- Job: one of two charging contacts on the rear of a floor robot. A sprung contact in the dock presses on it.
- Datum: centre of the contact on the panel's outer face.
- Panel: plastic, 1.8 mm thick here, with two slots 6.2 mm wide and 1.1 mm high, centred 6 mm above and 6 mm below the datum.
- Fixing: the contact is glued to the panel.
- A lead is soldered on behind the panel. There is room to 8 mm behind the outer face.
- The dock may miss by a few millimetres, so the touching face should be at least 8 x 8 mm.
- Electrical load: 1.2 A at 20 V.
- Surroundings: damp air from wet mop cloths; docking every day.
- Needed: 200,000 a year.

The face must stay clean and conductive in damp air, and the lead needs a metal tail inside. One strip bent to a U does both. At 200,000 a year it comes off a progressive die, in 0.5 mm brass C260, which bends and solders well. Nickel and then gold keep the face from tarnishing.

The legs are 6 mm wide with their outer faces 12.5 mm apart, so their middles fall on the slots at plus and minus 6 mm. They are 6 mm long over the face, which leaves 3.7 mm behind the panel for solder. Each leg's section is 3 mm², so 1.2 A is only 0.4 A/mm².

The face is widened to 10 x 9.5 mm as a target for the dock. The wide part stops 0.5 mm before each bend, so the notches don't run into the bent metal. The inside bend radius equals the thickness. The 1.5 mm hole in the middle takes the die's pilot.

The model, in CadQuery:

```python
"""Charging contact. A strip bent to a U; its touching face lies on z = 0, 0.5 mm outside the brief's datum, and its legs stand along +z, into the robot."""

import cadquery as cq

CONTACT_T, CONTACT_W, CONTACT_SPAN, CONTACT_LEG, CONTACT_TAB, CONTACT_BEND = 0.5, 10, 12.5, 6, 6, 0.5

outer = CONTACT_BEND + CONTACT_T

inside = (
    cq.Workplane("XY", origin=(0, 0, CONTACT_T))
    .box(CONTACT_TAB, CONTACT_SPAN - 2 * CONTACT_T, CONTACT_LEG, centered=(True, True, False))
    .faces("<Z").edges("|X").fillet(CONTACT_BEND)
)
plate = cq.Workplane("XY").rect(CONTACT_W, CONTACT_SPAN - 2 * outer - 1).extrude(CONTACT_T)

contact = (
    cq.Workplane("XY")
    .box(CONTACT_TAB, CONTACT_SPAN, CONTACT_LEG, centered=(True, True, False))
    .faces("<Z").edges("|X").fillet(outer)
    .cut(inside)
    .union(plate)
    .cut(cq.Workplane("XY").circle(1.5 / 2).extrude(1))
)

result = contact
```
